A hand pump lifts stiff grease out of an open pail. This part is its barrel, standing upright on the foot valve. Heights are from the barrel's lower end.

- Foot valve, from below: 35 mm collar against the end face; O-ring of 1.5 mm cord on a 30.7 mm diameter, at 3 to 5.15 mm; male M33x1 at 9 to 18 mm; 31.7 mm spigot up to 26.5 mm.
- Piston, from above: 31.7 mm across, with a 2.5 mm O-ring on a 28 mm diameter; works from 26.5 mm upwards.
- Head's nipple: 35.2 mm bore over the top 12 mm, closed by an inner lip at 410 mm.
- Lid collar and tilting lock plate: 35.3 mm holes that slide along the outside.
- Follower, the disc that lies on the grease: its hub slides along the outside too, with a 35.3 mm bore, and seals there with an O-ring of 2 mm cord in a 38.2 mm groove.
- Loads: 60 bar inside; the lever bends the barrel below the nipple with 265 N × 0.332 m = 88 Nm.
- Rain and dust, -10 to 40 °C.
- 2,000 a year.

The barrel needs a smooth bore for the piston, a smooth outside for the lid and the follower's O-ring, and strength for 60 bar and 88 Nm. Precision-drawn S355 tube, 35 x 32 mm, brings both surfaces, so only its ends are turned.

The top has no thread. The nipple is brazed on, which leaves the full 1.5 mm wall where the lever bends it: 88 Nm / 1268 mm³ = 69 MPa.

At the foot, the 32 mm bore is already the core size for M33x1. The foot valve's O-ring seals below this thread, in a 33.2 mm mouth that the male thread can pass. The wall there is 0.9 mm, and 6 MPa × 33.2 / 1.8 gives 111 MPa.

Cones of about 15° open to 34.1 mm at the foot and 33.6 mm at the top. The uncompressed rings measure 33.7 and 33 mm, so they enter without being cut.

Zinc plating protects the outside. It follows the brazing, whose heat would destroy it.

The part in FreeCAD (millimetres):

```python
"""Tube."""

import FreeCAD as App
import Part
from FreeCAD import Vector

TUBE_D, BORE, TUBE_L = 35, 32, 410
FOOT_THREAD = 33
FOOT_THREAD_L = 20
TUBE_MOUTH_D, TUBE_MOUTH_L = 33.2, 8
TOP_CONE_D, TOP_CONE_L, FOOT_CONE_D, FOOT_CONE_L = 33.6, 3, 34.1, 1.7  # 15 degree lead-ins, wider than their O-rings


def barrel(d, z0, z1):
    return Part.makeCylinder(d / 2, z1 - z0, Vector(0, 0, z0))


def cone(d0, d1, z0, z1):
    return Part.makeCone(d0 / 2, d1 / 2, z1 - z0, Vector(0, 0, z0))


tube = barrel(TUBE_D, 0, TUBE_L)
tube = tube.cut(barrel(BORE, 0, TUBE_L))
tube = tube.cut(barrel(FOOT_THREAD, 0, FOOT_THREAD_L))
tube = tube.cut(barrel(TUBE_MOUTH_D, 0, TUBE_MOUTH_L))
tube = tube.cut(cone(FOOT_CONE_D, TUBE_MOUTH_D, 0, FOOT_CONE_L))
tube = tube.cut(cone(BORE, TOP_CONE_D, TUBE_L - TOP_CONE_L, TUBE_L))

result = tube.removeSplitter()
Part.show(result)
```
